- Stops fingers inside a laboratory chamber from reaching a fan's rotor. The same piece also covers a mains-powered air heater.
- Fan: 110 mm square frame, 106 mm bore. The rotor's hub, 42 mm across, is only 2 mm behind the frame's face.
- Heater: 110 mm square, surface at 110 °C.
- Both have four M4 holes on a 95 mm square, centred on the frame.
- It must let the fan's air through, up to 110 m³/h.
- Test finger: 12 mm across.
- Chamber air to 45 °C, with solvent vapour.
- 200 a year, for both places together.

With the hub 2 mm behind it, the guard has to stay flat when someone pushes on it, so I use 1.5 mm steel sheet instead of plastic mesh, which the heater would also soften. It is laser cut from DC01 and powder coated. Coated all over, the guard on the mains-powered heater would have no sure path to earth, because its screws end in an insulating spacer. So the coat is left off in a circle of 10 mm round each screw hole, on the side that faces the heater's earthed aluminium frame. The coat round the circles would still hold the steel about 0.1 mm off the frame, so a toothed M4 washer, 8 mm across and 0.5 mm thick, goes between the two on each screw. Through the 26 mm heater, the M4 x 35 screws still reach 35 - 1.5 - 0.5 - 26 = 7 mm into the spacer.

Four rings of slots, each in four quarters, cover the bore. They are 6 mm wide, half the width of the test finger. Rings and spokes are 4 mm wide. The inner ring lies mostly over the hub. The other three open about 4,000 mm², so air passes at 110/3,600/0.0040 = 7.6 m/s at full flow.

The plate is 112 mm square with 6 mm corners, 1 mm over the frame on each side. Four 4.5 mm holes on the 95 mm square suit fan and heater alike, so one piece serves both. On the heater it is clamped 0.5 mm from a surface at 110 °C and gets nearly as hot, which burns at a touch. The guard doesn't prevent that, so I ask the designer of the roof panel, which the heater hangs from, for a hot-surface warning sign 50 mm high on the panel's underside, between the heater and the door.

The part in FreeCAD (millimetres):

```python
"""Fan guard."""

import math
import FreeCAD as App
import Part
from FreeCAD import Vector

UP = Vector(0, 0, 1)
BOTH = (-1, 1)
CLEAR = {3: 3.4, 4: 4.5, 5: 5.5, 6: 6.6, 8: 9}  # ISO 273 medium


def square(pitch):
    return [Vector(a * pitch / 2, b * pitch / 2, 0) for a in BOTH for b in BOTH]


def polar(radius, angle):
    a = math.radians(angle)
    return Vector(radius * math.cos(a), radius * math.sin(a), 0)


def slot_arc(radius, start, end, width):
    """Face of a round-ended slot along an arc about the origin."""
    half = width / 2
    inner, outer = radius - half, radius + half
    middle = (start + end) / 2
    arcs = [
        Part.Arc(polar(outer, start), polar(outer, middle), polar(outer, end)),
        Part.Arc(polar(outer, end), polar(radius, end) + polar(half, end + 90), polar(inner, end)),
        Part.Arc(polar(inner, end), polar(inner, middle), polar(inner, start)),
        Part.Arc(polar(inner, start), polar(radius, start) + polar(half, start - 90), polar(outer, start)),
    ]
    return Part.Face(Part.Wire([arc.toShape() for arc in arcs]))


SHEET = 1.5  # thickness
FAN = 110
FAN_PITCH = 95
GRILLE_RADII, GRILLE_SLOT, GRILLE_WEB = (19, 29, 39, 49), 6, 4


def grille():
    """Rings of slots over a fan, and its four screw holes."""
    slots = []
    for radius in GRILLE_RADII:
        spare = math.degrees((GRILLE_SLOT + GRILLE_WEB) / 2 / radius)
        for quarter in range(45, 360, 90):
            slots.append(slot_arc(radius, quarter + spare, quarter + 90 - spare, GRILLE_SLOT))
    for point in square(FAN_PITCH):
        slots.append(Part.Face(Part.Wire(Part.makeCircle(CLEAR[4] / 2, point))))
    return slots


# Powder coated, but bare for 10 round each screw hole on the upper face: toothed washers earth it there on the heater's frame
side = FAN + 2
guard = Part.makeBox(side, side, SHEET, Vector(-side / 2, -side / 2, 0))
guard = guard.makeFillet(6, [e for e in guard.Edges if e.BoundBox.ZLength > SHEET / 2])
guard = guard.cut([face.extrude(UP * SHEET) for face in grille()])

result = guard
Part.show(result)
```
